The thrust bearings of a linear axis have to be clamped in their housing from the motor side. Measured forward from the bearings' front face: the outer ring is 32 mm across with a flat land from 27 mm outwards; the housing bore widens to an M36 × 1.5 thread that is complete only from 5.7 mm on; the motor's pilot recess begins at 12.5 mm. A shaft nut of 22 mm diameter turns inside, and a lip seal, 28 mm outside and 4 mm long, must be held to run on it. Thrust reaches 7 kN towards the motor, so clamping needs about 55 N m from a tube spanner. It must come out again when bearings are changed. Production is 1,000 a year.

Everything here is round and coaxial, so it is turned. Free-cutting 11SMnPb30 suits that and is strong enough; zinc keeps off rust. Nose and thread are cut in one chucking, so the pressing face is square to the thread.

A plain threaded ring would jam in the incomplete thread. The first 5 mm is therefore a nose of 31.5 mm, which passes through it and presses on the outer ring only, as the bore is 26.5. The thread follows. At 55 N m the clamp force is about 55 / (0.2 × 0.036) = 7.6 kN, above the thrust.

The length is 11.5 mm, 1 mm short of the pilot recess. The seal sits in a 28 mm seat, 5 deep, from the front.

Two spanner slots, 4 wide and 2.5 deep, cross the front face. Below them the seal still has 2.5 mm of unbroken seat.

The model, in build123d:

```python
"""Bearing retainer. Its nose, at z = 0, presses on the outer rings; the seal sits in its front, and grips below the spanner slots."""

from build123d import *

LEAD_IN = 0.4
RETAINER_D = 36
RETAINER_L = 11.5
RETAINER_BORE = 26.5
RETAINER_NOSE_D, RETAINER_NOSE_L, RETAINER_CHAMFER = 31.5, 5, 0.8  # the nose keeps its thread out of the tap's lead
SPANNER_W, SPANNER_DEEP = 4, 2.5  # slots for a tube spanner, 55 N m
SEAL_D = 28
SEAL_SEAT = 5
HIGH = (Align.CENTER, Align.CENTER, Align.MAX)


def turned(*outline):
    """A round piece about z from its half section, as (diameter, z)."""
    with BuildPart() as piece:
        with BuildSketch(Plane.XZ):
            Polygon(*[(d / 2, z) for d, z in outline], align=None)
        revolve(axis=Axis.Z)
    return piece.part


c, seat = RETAINER_CHAMFER, RETAINER_L - SEAL_SEAT
body = turned((RETAINER_BORE, 0), (RETAINER_NOSE_D, 0), (RETAINER_NOSE_D, RETAINER_NOSE_L), (RETAINER_D - 2 * c, RETAINER_NOSE_L), (RETAINER_D, RETAINER_NOSE_L + c),
              (RETAINER_D, RETAINER_L - c), (RETAINER_D - 2 * c, RETAINER_L), (SEAL_D + 2 * LEAD_IN, RETAINER_L), (SEAL_D, RETAINER_L - LEAD_IN), (SEAL_D, seat), (RETAINER_BORE, seat))
with BuildPart() as retainer:
    add(body)
    with Locations((0, 0, RETAINER_L)):
        Box(2 * RETAINER_D, SPANNER_W, SPANNER_DEEP, align=HIGH, mode=Mode.SUBTRACT)

result = retainer.part
```
